Students teach a robot arm with five buttons on its last joint. This piece is what their fingers press, and it must keep splashes off the board below. Heights are from the board's face.

- Board: Ø46, with five switches 2.5 mm high, one in the middle and four on a 15 mm radius at 0, 90, 180 and 270°. Each needs 4 N. Status lamps shine up through the middle button.
- Cover: underside at 4.2 mm, face round the buttons at 6.4 mm, outer rim at 7 mm. Its openings are Ø14.6 in the middle and Ø9.6 for the others.
- Four screw bosses, up to Ø4.9, join cover and board on a 17 mm radius at 45°.
- Buttons must be found by touch and must not rest on their switches.
- IP54, 0 to 45 °C, 1,000 a year.

Five loose buttons would need five seals, so I make one mat with the keys moulded on. Translucent silicone lets the lamps through and stays soft over the temperature range. It is pressed in a two-part mould.

The mat is 1 mm thick and lies against the cover's underside; the key heights that follow hold only when it does. Each key is hollow with 1.2 mm side walls, and a 3 mm plunger in its middle ends 0.4 mm above the switch, so the key rests free. The keys are Ø14 and Ø9, which leaves 0.3 mm all round in the openings. Their tops stand at 7.4 mm: 1 mm above the face around them and 0.4 mm above the cover's rim, enough to feel.

Water can enter at the openings, so the edge of the mat and every screw boss need a seal. A rim and four collars, each 1.2 mm wide, stand on the board and are 4.7 mm high in a 4.2 mm gap. The screws squeeze them by 0.5 mm.

The extra 0.5 mm is at their feet. The rim and collars end level with the mat's top, at 4.2 mm, and reach down to -0.5 mm before they are squeezed, so they press the mat up against the cover. If the 0.5 mm stood above the mat, they would draw the mat about 0.4 mm down from the cover as they shorten (3.2 to 4.2 mm up, times 0.5 / 4.7). The plungers would then rest on their switches, and the key tops would sink to about 7 mm, level with the cover's rim.

CAD program (CadQuery, mm):

```python
"""Keymat. Five hollow keys on a translucent mat, each with a plunger; the status lamps light the middle one.
The rim and a collar round each screw boss stand on the keypad board, which is z = 0, and press the mat up against the cover;
as moulded, they reach below the board's face by what the screws squeeze them."""

import cadquery as cq

LEAD = 0.5  # lead-in chamfers
BEAD = 0.5  # by which the rim and collars are squeezed
PLASTIC = 2.2  # wall of the mouldings
LAST_TOP = 69  # height of the cover's rim
HOLLOW = (22.5, 0.6)  # in the middle of a wrist cap: radius, depth

# the keypad
R, KEY_R, MIDDLE_R, PITCH_R = 23, 4.5, 7, 15
SCREW_R, BOSS_R, COLLAR = 17, 2.3, 1.2
BOARD, MAT, SWITCH, PLAY = LAST_TOP - 7, 1, 2.5, 0.4

KEY_PLACES = (
    ([(0, 0)], MIDDLE_R),
    ([(PITCH_R, 0), (0, PITCH_R), (-PITCH_R, 0), (0, -PITCH_R)], KEY_R),
)

top = LAST_TOP - HOLLOW[1] - PLASTIC - BOARD
tip, hole = LAST_TOP + 0.4 - BOARD, BOSS_R + 0.2

# mat, rim and screw collars
mat = cq.Workplane("XY").workplane(offset=top - MAT).circle(R).extrude(MAT)
rim = cq.Workplane("XY").workplane(offset=-BEAD).circle(R).circle(R - COLLAR).extrude(top + BEAD)
collars = (
    cq.Workplane("XY")
    .workplane(offset=-BEAD)
    .polarArray(SCREW_R, 45, 360, 4)
    .circle(hole + COLLAR)
    .extrude(top + BEAD)
)
part = mat.union(rim).union(collars)

# hollow keys with their plungers
for places, r in KEY_PLACES:
    keys = (
        cq.Workplane("XY")
        .workplane(offset=top)
        .pushPoints(places)
        .circle(r)
        .extrude(tip - top)
        .faces(">Z")
        .chamfer(LEAD)
    )
    hollows = cq.Workplane("XY").pushPoints(places).circle(r - 1.2).circle(1.5).extrude(tip - 1.5)
    plungers = (
        cq.Workplane("XY")
        .workplane(offset=SWITCH + PLAY)
        .pushPoints(places)
        .circle(1.5)
        .extrude(top - SWITCH - PLAY)
    )
    part = part.union(keys).cut(hollows).union(plungers)

# screw holes
holes = (
    cq.Workplane("XY")
    .workplane(offset=-BEAD)
    .polarArray(SCREW_R, 45, 360, 4)
    .circle(hole)
    .extrude(tip + BEAD)
)

result = part.cut(holes)
```
